Stretcher cradles on a rescue robot stand on arms that are bolted to the 1.5 mm steel wall of an equipment box. The wall alone would tear, so it needs a reinforcement inside, close to the box's end wall.

Measure from the end wall's inner face, and up or down from mid-height.
- Four M8 bolts come through the wall at 28.5 and 93.5 mm, 65 mm above and below. Nobody can hold a nut inside.
- Floor and top rim are about 220 mm apart; both, and the end wall, can be welded to.
- Worst case: a 300 N sideways knock on a cradle 465 mm beyond the end wall. It pulls on the pair of bolts away from the end wall with up to 1.2 kN each.
- Free space: 150 mm along the wall, 24 mm into the box.
- 120 a year, painted with the hull.

I treat this as a beam from floor to rim that takes the bolts' pull past the thin wall. It is 3 mm S235, laser-cut and bent once: 220 high and 124 long, with a 22 mm flange on the edge away from the end wall. The other edge is welded to the end wall and needs no flange.

The pair of bolts away from the end wall is the critical one. Each bolt sits 45 mm from floor or rim, so the moment between them is 1200 x 0.045 = 54 N m. An 80 x 84 window lightens the middle and leaves a 26 mm strip next to the flange. Strip and flange together carry the moment at about 150 MPa. Flat, the strip would yield several times over.

The four holes are 10.5 mm and take the collars of M8 weld nuts, so the bolts go in from outside only.

The model, in FreeCAD:

```python
"""Outrigger backing. Inside the wall, from the end plate at x = 0; it is welded to floor and rim, and takes a knock on the outrigger."""

import math

import FreeCAD as App
import Part
from FreeCAD import Vector

THIN = 1.5
MEDIUM = 3
FRAME_Z = 230
TUBE_H = 40
FLOOR_Z = FRAME_Z + TUBE_H
BAY_Z = FLOOR_Z + THIN
WALL_TOP = 493
WELD_NUT = {8: (14, 6.5, 10.5, 0.9), 10: (17, 8, 12.5, 1.15)}  # DIN 929: flats, height, hole for the collar, collar
BACKING_H, BACKING_L, BACKING_FLANGE = WALL_TOP - BAY_Z - THIN, 124, 22
BACKING_Z = WALL_TOP - BACKING_H / 2
OUTRIGGER_BOLTS = [(y, z) for y in (30, 95) for z in (BACKING_Z - 65, BACKING_Z + 65)]


def folded(length, flange, t, r, y):
    """The section of a strip t thick with a flange turned up at its far end, bent with inside radius r."""
    def point(x, z):
        return Vector(x, y, z)

    bx, bz = length - t - r, t + r  # centre of the bend
    c = math.sqrt(0.5)
    outer = Part.Arc(point(bx, 0), point(bx + (r + t) * c, bz - (r + t) * c), point(length, bz))
    inner = Part.Arc(point(length - t, bz), point(bx + r * c, bz - r * c), point(bx, t))
    edges = [
        Part.makeLine(point(0, 0), point(bx, 0)),
        outer.toShape(),
        Part.makeLine(point(length, bz), point(length, flange)),
        Part.makeLine(point(length, flange), point(length - t, flange)),
        Part.makeLine(point(length - t, flange), point(length - t, bz)),
        inner.toShape(),
        Part.makeLine(point(bx, t), point(0, t)),
        Part.makeLine(point(0, t), point(0, 0)),
    ]
    return Part.Face(Part.Wire(edges))


t = MEDIUM
backing = folded(BACKING_L, BACKING_FLANGE, t, t, -BACKING_H / 2).extrude(Vector(0, BACKING_H, 0))

cuts = [Part.makeCylinder(WELD_NUT[8][2] / 2, t, Vector(y - THIN, z - BACKING_Z, 0)) for y, z in OUTRIGGER_BOLTS]
window = Part.makeBox(80, 84, t, Vector(BACKING_L / 2 - 4 - 80 / 2, -84 / 2, 0))
cuts.append(window.makeFillet(15, [e for e in window.Edges if e.BoundBox.ZLength > t / 2]))
backing = backing.cut(cuts)

result = backing
Part.show(result)
```
